- Job: body of a climbing robot's suction foot; a fan spins water round a vacuum.
- Datum: foot axis, wall z = 0, x outward.
- Fan: 92 mm across, z = 5 to 16; its 20 mm hub runs on to the motor at z = 20.
- Motor cover: O-rings for a 55 mm bore at z = 24.8 and 42.3, flange at z = 48, four M3 on 71 mm. Water passes between the rings.
- Foam rings: 158/128 × 8 mm; 120/104 × 15 mm, 5 mm proud.
- Regulator at (−76, 0): 68 mm diaphragm at z = 48, four 2.9 mm screws on 59 mm; 12 × 9 mm seat bush, top at z = 40; poppet down to z = 15.
- Inlet (−50, 46): M5 in a 7 × 6 mm bush, water at 3 bar; 4 × 30 mm probe at radius 44, 225 degrees.
- On top, z = 52: pump (60, 0), speed controller (60, −39), board screws (−52, −42), (−16, −62).
- Strap: inner faces y = ±79, M5 pivots at z = 36, tilt ±5 degrees.
- 420 N suction; fills within 5 s at 1.5 l/min; 216 W of heat.
- Twelve a year.

Water has to travel from the inlet through the regulator, round the motor and into the chamber, by passages that slope and cross. Printing from PA12 powder makes them in one piece, without tooling. Only the motor well is bored, to 55 mm, for its O-rings.

The fan runs in a chamber of 96 × 14 mm, with 2 mm round its rim. Twelve 5 mm drains join chamber and motor well, so under the motor the 3 mm ceiling has vacuum on both sides.

To fill in time, the foot may hold 125 ml. The reservoir is therefore a slim ring between radius 51 and 59 mm, with eight orifices into the chamber. The rest of the drum is a dry hollow under a 2 mm skin. Loose powder leaves it by four 10 mm holes under the outer foam ring.

A bleed pipe ends in a 2 mm jet and keeps water flowing when the foot seals well, to carry off heat.

Flats at the sides take the pivot inserts, and a ledge stops the strap at 5 degrees.

The model, in CadQuery:

```python
"""Foot housing. Water runs from the inlet by the gallery to the poppet, and on by feed, jacket, ducts, reservoir and orifices to the chamber; it leaves under the lip and by the bleed."""

import math
import cadquery as cq

PILOT = 2.3  # for 2.9 tapping screws
TILT_RANGE = 5
STRAP_W = 24
STRAP_T = 4
STRAP_SPAN = 166
STRAP_END = 26
PIVOT_Z = 36
PIVOT_FLOAT = 1.5
PIVOT_SEATS = (STRAP_SPAN / 2 - STRAP_T, STRAP_SPAN / 2 - STRAP_T - PIVOT_FLOAT)
PIVOT_INSERT = (6.4, 9.5)  # its hole and length; the knurl is 7.1 across
FOOT_D = 164
RIM_Z, TOP_Z, FOOT_EDGE, FOOT_WALL, FOOT_SKIN = 3, 48, 12, 3, 2
FLAT_Y, PAD_D, PAD_DEEP = PIVOT_SEATS[1], 14, 14
LEDGE_Z = PIVOT_Z - (PIVOT_Z - STRAP_END) * math.cos(math.radians(TILT_RANGE)) - STRAP_W / 2 * math.sin(math.radians(TILT_RANGE))
SEAL_OD, SEAL_ID, SEAL_T, SEAL_PLAY = 158, 128, 8, 0.3  # carries the foot
LIP_OD, LIP_ID, LIP_T, LIP_REACH = 120, 104, 15, 5  # sizes of the free lip: it reaches a wall that lies 5 back, and a flat wall squeezes it by a third
CHAMBER_D, CHAMBER_H, CEILING_T, CEILING_HOLE = 96, 14, 3, 26
CEILING_Z = RIM_Z + CHAMBER_H + CEILING_T
DRAINS, DRAIN_D, DRAIN_R = 12, 5, 24.5  # one of them always lies lower than the skirt's bore, so no water stands round the motor
TANK_R, TANK_FLOOR = 59, 12  # annular reservoir; with ducts, regulator and water ring, a foot fills with 105 ml
ORIFICES, ORIFICE_D, ORIFICE_Z = 8, 4, 14.5
BLEED_ANGLE, BLEED_R, JET_D, JET_Z = 170, 86, 2, 9
PROBE_R, PROBE_ANGLE, PROBE_SIZE, PROBE_WINDOW = 44, 225, (4, 30), 3  # the temperature probe's tip is wetted by the water ring
WELL_D, WELL_LEAD, WELL_COLLAR = 55, (0.9, 2.5), (42, 38.5)  # motor chamber, bored; 20 degree lead-ins for the O-rings
JACKET_R, JACKET_Z = 31, (30, 37.5)  # all the water passes round the motor cover's skirt
DUCTS, DUCT_D, DUCT_ENDS = 6, 5, ((29, 34), (56, 17.5))  # from jacket to reservoir, each in line with the well's mouth
FEED_D, FEED_ENDS = 7, ((29.5, 33.7), (60, 43))  # from jacket to regulator
LOBE_X, LOBE_D, LOBE_Z, LOBE_BLEND, LOBE_BLOCK = -76, 70, 28, 20, 35.5
INLET, INLET_INSERT, GALLERY_D, GALLERY_Z = (-50, 46), (7, 6), 4, 23.5
GALLERY_MOUTH, GALLERY_PLUG = 17, (5, 10)  # the gallery runs out under the lobe, where a drill clears it
GLUE_PLAY = 0.1
BREATHER, BREATHER_D = (36, 56), 4  # of the dry hollow
POWDER_HOLES, POWDER_D = 4, 10  # under the sealing ring
PLINTH_H, TUNNEL_W, TUNNEL_H = 4, 5, 2
COVER_PCD = 71
REG_D = 68
REG_PCD = 59
REG_ROOM = 43
SEAT_Z = 40
SEAT_THREAD = 10
SEAT_PITCH = 1
SEAT_INSERT = (12, 9)
POPPET_GUIDE = 4
POPPET_LIFT = 1.5
POPPET_FOOT = 16.5
POPPET_FLOOR = 21
POPPET_PLAY = 0.3
PUMP_X = 60
PUMP_W = 32
PUMP_Y = (-17, 50)
PUMP_HEAD = 26
PUMP_TIE = 18
PUMP_PINS = ((-9, -9), (9, 9))
ESC_AT = (60, -39)
ESC_SIZE = (48, 30, 16)
ESC_TIE = -12
ESC_SEAT = 10
FOOT_BOARD_AT = (-34, -52)
FOOT_BOARD_HOLES = ((-18, 10), (18, -10))
BOSS_D = 7


def polar(r, angle):
    return r * math.cos(math.radians(angle)), r * math.sin(math.radians(angle))


def ring_of(d, count, start=0):
    return [polar(d / 2, start + k * 360 / count) for k in range(count)]


def turned(points):
    """A piece turned about Z from its half section (r, z)."""
    return cq.Workplane("XZ").polyline(points).close().revolve(360, (0, 0, 0), (0, 1, 0))


def upright(d, length, z, points=((0, 0),)):
    """Upright cylinders that begin at height z; a negative length runs down."""
    return cq.Workplane("XY", origin=(0, 0, z)).pushPoints(points).circle(d / 2).extrude(length)


def rod(plane, d, length, start=0):
    """A cylinder along the plane's normal."""
    return cq.Workplane(plane).workplane(offset=start).circle(d / 2).extrude(length)


def block(x, y, z, length, width, height):
    """A box centred on (x, y) that begins at height z; a negative height runs down."""
    return cq.Workplane("XY", origin=(x, y, z)).rect(length, width).extrude(height)


def flipped(point):
    return cq.Vector(point.x, -point.y, 0)


def foot_skin():
    """The housing's outside: a drum with a lobe for the regulator, and a flat for each leg of the strap."""
    far, near, lobe = FOOT_D / 2 + LOBE_BLEND, LOBE_D / 2 + LOBE_BLEND, cq.Vector(LOBE_X, 0, 0)
    x = (far ** 2 - near ** 2 + LOBE_X ** 2) / (2 * LOBE_X)
    blend = cq.Vector(x, math.sqrt(far ** 2 - x ** 2), 0)
    on_drum, on_lobe = blend * (FOOT_D / 2 / far), lobe + (blend - lobe) * (LOBE_D / 2 / near)
    skin = (
        cq.Workplane("XY", origin=(0, 0, LOBE_Z))
        .moveTo(on_drum.x, on_drum.y)
        .threePointArc((FOOT_D / 2, 0), flipped(on_drum))
        .tangentArcPoint(flipped(on_lobe), relative=False)
        .threePointArc((LOBE_X - LOBE_D / 2, 0), on_lobe)
        .tangentArcPoint(on_drum, relative=False)
        .close()
        .extrude(TOP_Z - LOBE_Z)
        .faces(">Z").edges().fillet(FOOT_EDGE)
    )
    skin = (
        skin
        .union(upright(REG_D, TOP_Z - LOBE_BLOCK, LOBE_BLOCK, [(LOBE_X, 0)]))  # seat of the diaphragm
        .union(upright(2 * SEAT_THREAD, -(LOBE_BLOCK - POPPET_FOOT + POPPET_LIFT + FOOT_WALL), LOBE_BLOCK, [(LOBE_X, 0)]))  # round the poppet
        .union(turned([(0, RIM_Z), (FOOT_D / 2 - 1, RIM_Z), (FOOT_D / 2, RIM_Z + 1), (FOOT_D / 2, LOBE_Z), (0, LOBE_Z)]))
    )
    for s in (-1, 1):
        skin = skin.cut(block(0, s * (FLAT_Y + FOOT_EDGE), LEDGE_Z, FOOT_D, 2 * FOOT_EDGE, TOP_Z))
    return skin


PIVOTS = [cq.Plane((0, 0, PIVOT_Z), (1, 0, 0), (0, s, 0)) for s in (1, -1)]  # Z points out through each leg of the strap
COVER_SCREWS = ring_of(COVER_PCD, 4, 45)
REG_SCREWS = [(LOBE_X + x, y) for x, y in ring_of(REG_PCD, 4, 45)]
FOOT_BOARD_SCREWS = [(FOOT_BOARD_AT[0] + x, FOOT_BOARD_AT[1] + y) for x, y in FOOT_BOARD_HOLES]
GALLERY = cq.Plane((LOBE_X, 0, GALLERY_Z), (0, 0, 1), (INLET[0] - LOBE_X, INLET[1], 0))
GALLERY_L = math.dist(INLET, (LOBE_X, 0))
SHELF_Z = TOP_Z + PLINTH_H
ESC_SEAT_AT = (ESC_AT[0] + ESC_TIE, ESC_AT[1])
JET_AT, PROBE_AT = polar(BLEED_R, BLEED_ANGLE), polar(PROBE_R, PROBE_ANGLE)
BLEED = cq.Plane((*JET_AT, ORIFICE_Z), (0, 0, 1), (*polar(-1, BLEED_ANGLE), 0))  # Z runs from the jet to the chamber


def passages(ends, angles):
    """The planes at which straight passages begin, and their length; ends: (r, z) twice."""
    (r0, z0), (r1, z1) = ends
    return [cq.Plane((*polar(r0, a), z0), (*polar(1, a + 90), 0), (*polar(r1 - r0, a), z1 - z0)) for a in angles], math.dist(*ends)


WATER_WAYS = [(DUCT_D, *passages(DUCT_ENDS, [(k + 0.5) * 360 / DUCTS for k in range(DUCTS)])), (FEED_D, *passages(FEED_ENDS, [180]))]


def dry_hollow():
    """The empty room between the skin and the wetted core, less the sleeves and bosses that stand in it."""
    outer, roof, floor, (collar_r, collar_z), jacket = FOOT_D / 2 - FOOT_SKIN, TOP_Z - FOOT_SKIN, SEAL_T + FOOT_WALL, WELL_COLLAR, JACKET_R + FOOT_SKIN
    tank_in, tank_out, tank_top = CHAMBER_D / 2 + FOOT_WALL - FOOT_SKIN, TANK_R + FOOT_SKIN, CEILING_Z + FOOT_SKIN
    hollow = (
        turned([(tank_out, floor + FOOT_WALL), (tank_out + FOOT_WALL, floor), (outer, floor), (outer, roof), (collar_r, roof), (collar_r, collar_z), (jacket, collar_z),
                (jacket, CEILING_Z), (tank_in, CEILING_Z), (tank_in, tank_top), (tank_out, tank_top)])
        .faces(">Z").edges(cq.selectors.RadiusNthSelector(-1)).fillet(FOOT_EDGE - FOOT_SKIN)
        .intersect(cq.Workplane("XY").box(FOOT_D, 2 * (FLAT_Y - FOOT_WALL), 2 * TOP_Z))
        .union(upright(LOBE_D - 2 * FOOT_SKIN, -(LOBE_BLOCK - LOBE_Z - FOOT_SKIN), LOBE_BLOCK, [(LOBE_X, 0)]))
        .cut(upright(LOBE_D, TOP_Z, LOBE_BLOCK, [(LOBE_X, 0)]))
        .cut(upright(2 * SEAT_THREAD, -TOP_Z, LOBE_BLOCK, [(LOBE_X, 0)]))
    )
    for pivot in PIVOTS:
        hollow = hollow.cut(rod(pivot, PAD_D, -PAD_DEEP, FLAT_Y))
    for d, starts, length in WATER_WAYS:
        for start in starts:
            hollow = hollow.cut(rod(start, d + 2 * FOOT_SKIN, length))
    return (
        hollow
        .cut(rod(GALLERY, GALLERY_D + 2 * FOOT_WALL, GALLERY_MOUTH + GALLERY_L, -GALLERY_MOUTH))
        .cut(upright(INLET_INSERT[0] + 2 * FOOT_WALL, TOP_Z, GALLERY_Z - 6, [INLET]))
        .cut(upright(BOSS_D, 9, TOP_Z - 9, FOOT_BOARD_SCREWS))
        .cut(upright(PROBE_SIZE[0] + 2 * FOOT_WALL, TOP_Z, 0, [PROBE_AT]))
    )


def well_section():
    """The motor chamber, with the water jacket between the lands of the two O-rings."""
    r, (flare, rise), (low, high) = WELL_D / 2, WELL_LEAD, JACKET_Z
    return [(0, CEILING_Z), (r, CEILING_Z), (r, low - rise), (r + flare, low), (JACKET_R, low), (JACKET_R, high), (r, high + 1.5), (r, TOP_Z - rise), (r + flare, TOP_Z), (0, TOP_Z)]


(insert_d, insert_l), valve_room = SEAT_INSERT, SEAT_THREAD - SEAT_PITCH
insert_r, tank_in = (insert_d + GLUE_PLAY) / 2, CHAMBER_D / 2 + FOOT_WALL
foot = (
    foot_skin()
    .union(rod(GALLERY, GALLERY_D + 2 * FOOT_WALL, -GALLERY_MOUTH))
    .cut(dry_hollow())
    .cut(upright(BREATHER_D, -2 * FOOT_WALL, TOP_Z, [BREATHER]))
    .cut(upright(POWDER_D, TANK_FLOOR, 0, ring_of((SEAL_OD + SEAL_ID) / 2, POWDER_HOLES, 180 / POWDER_HOLES)))
)

# suction chamber, motor chamber with its drains, and the grooves of sealing ring and lip
foot = (
    foot
    .cut(upright(CHAMBER_D, CHAMBER_H, RIM_Z))
    .cut(upright(CEILING_HOLE, TOP_Z, RIM_Z))
    .cut(upright(DRAIN_D, TOP_Z, RIM_Z, ring_of(2 * DRAIN_R, DRAINS)))
    .cut(turned(well_section()))
)
for outside, inside, floor in ((SEAL_OD, SEAL_ID, SEAL_T), (LIP_OD, LIP_ID, LIP_T - LIP_REACH)):
    foot = foot.cut(cq.Workplane("XY").circle(outside / 2 + SEAL_PLAY).circle(inside / 2 - SEAL_PLAY).extrude(floor))
foot = foot.cut(upright(4, -7.5, TOP_Z, COVER_SCREWS))  # M3 inserts

# reservoir, with its ducts and orifices
foot = foot.cut(turned([(tank_in, TANK_FLOOR), (TANK_R, TANK_FLOOR), (TANK_R, CEILING_Z), (tank_in, CEILING_Z)]))
orifice_ends = ((CHAMBER_D / 2 - FOOT_WALL / 2, ORIFICE_Z), (CHAMBER_D / 2 + 1.5 * FOOT_WALL, ORIFICE_Z))
orifices = (ORIFICE_D, *passages(orifice_ends, [(k + 0.5) * 360 / ORIFICES for k in range(ORIFICES)]))
for d, starts, length in [*WATER_WAYS, orifices]:
    for start in starts:
        foot = foot.cut(rod(start, d, length))

# bleed: a pipe from the chamber's rim across reservoir and hollow to its jet under the lobe
foot = (
    foot
    .union(rod(BLEED, ORIFICE_D + 2 * FOOT_SKIN, BLEED_R - CHAMBER_D / 2 - 1))
    .union(upright(ORIFICE_D + 2 * FOOT_WALL, 2 * (ORIFICE_Z - JET_Z), JET_Z, [JET_AT]))
    .cut(upright(JET_D, -ORIFICE_Z, ORIFICE_Z, [JET_AT]))
    .cut(rod(BLEED, ORIFICE_D, BLEED_R - CHAMBER_D / 2 + 2 * JET_D, -JET_D))
)

# well of the temperature probe, which stands on its shoulder
foot = (
    foot
    .cut(upright(PROBE_SIZE[0] + GLUE_PLAY, -PROBE_SIZE[1], TOP_Z, [PROBE_AT]))
    .cut(upright(PROBE_WINDOW, -TOP_Z, TOP_Z, [PROBE_AT]))
)

# regulator: diaphragm room, valve room, poppet guide and the gallery from the inlet
regulator = turned([(0, TOP_Z), (REG_ROOM / 2, TOP_Z), (REG_ROOM / 2, SEAT_Z), (insert_r, SEAT_Z), (insert_r, SEAT_Z - insert_l),
                    (valve_room / 2, SEAT_Z - insert_l), (valve_room / 2, POPPET_FLOOR), (POPPET_GUIDE / 2 + POPPET_PLAY, POPPET_FLOOR),
                    (POPPET_GUIDE / 2 + POPPET_PLAY, POPPET_FOOT - POPPET_LIFT), (0, POPPET_FOOT - POPPET_LIFT)])
foot = (
    foot
    .cut(regulator.translate((LOBE_X, 0, 0)))
    .cut(upright(PILOT, -11, TOP_Z, REG_SCREWS))
    .cut(rod(GALLERY, GALLERY_D, GALLERY_MOUTH + GALLERY_L, -GALLERY_MOUTH))
    .cut(rod(GALLERY, GALLERY_PLUG[0] + GLUE_PLAY, GALLERY_PLUG[1], -GALLERY_MOUTH))
    .cut(upright(5, -(TOP_Z - GALLERY_Z + GALLERY_D / 2 + 1), TOP_Z, [INLET]))
    .cut(upright(INLET_INSERT[0] + GLUE_PLAY, -INLET_INSERT[1], TOP_Z, [INLET]))
)

# pivots: the locating leg rides up the pad's cone, and both inserts are set flush
pad = cq.Solid.makeCone(PAD_D / 2 + PIVOT_FLOAT, PAD_D / 2, PIVOT_FLOAT, cq.Vector(0, FLAT_Y, PIVOT_Z), cq.Vector(0, 1, 0))
foot = foot.union(cq.Workplane(obj=pad))
for pivot, seat in zip(PIVOTS, PIVOT_SEATS):
    foot = foot.cut(rod(pivot, PIVOT_INSERT[0], -(PIVOT_INSERT[1] + 1.5), seat))

# plinths of pump and speed controller, each with a tunnel for its tie
foot = (
    foot
    .union(block(PUMP_X, (PUMP_Y[0] + PUMP_HEAD) / 2, SHELF_Z, PUMP_W, PUMP_HEAD - PUMP_Y[0], -(PLINTH_H + FOOT_WALL - 1)))
    .union(block(*ESC_SEAT_AT, SHELF_Z, ESC_SEAT, ESC_SIZE[1], -(PLINTH_H + FOOT_WALL - 1)))
    .cut(block(PUMP_X, PUMP_TIE, TOP_Z, PUMP_W, TUNNEL_W, TUNNEL_H))
    .cut(block(*ESC_SEAT_AT, TOP_Z, TUNNEL_W, ESC_SIZE[1], TUNNEL_H))
)
for x, y in PUMP_PINS:
    pin = cq.Solid.makeCone(1.5, 1.2, 3, cq.Vector(PUMP_X + x, y, SHELF_Z), cq.Vector(0, 0, 1))
    foot = foot.union(cq.Workplane(obj=pin))

# bosses of the board
foot = (
    foot
    .union(upright(BOSS_D, -(PLINTH_H + 1), SHELF_Z, FOOT_BOARD_SCREWS))
    .cut(upright(PILOT, -9.5, SHELF_Z, FOOT_BOARD_SCREWS))
)

result = foot
```
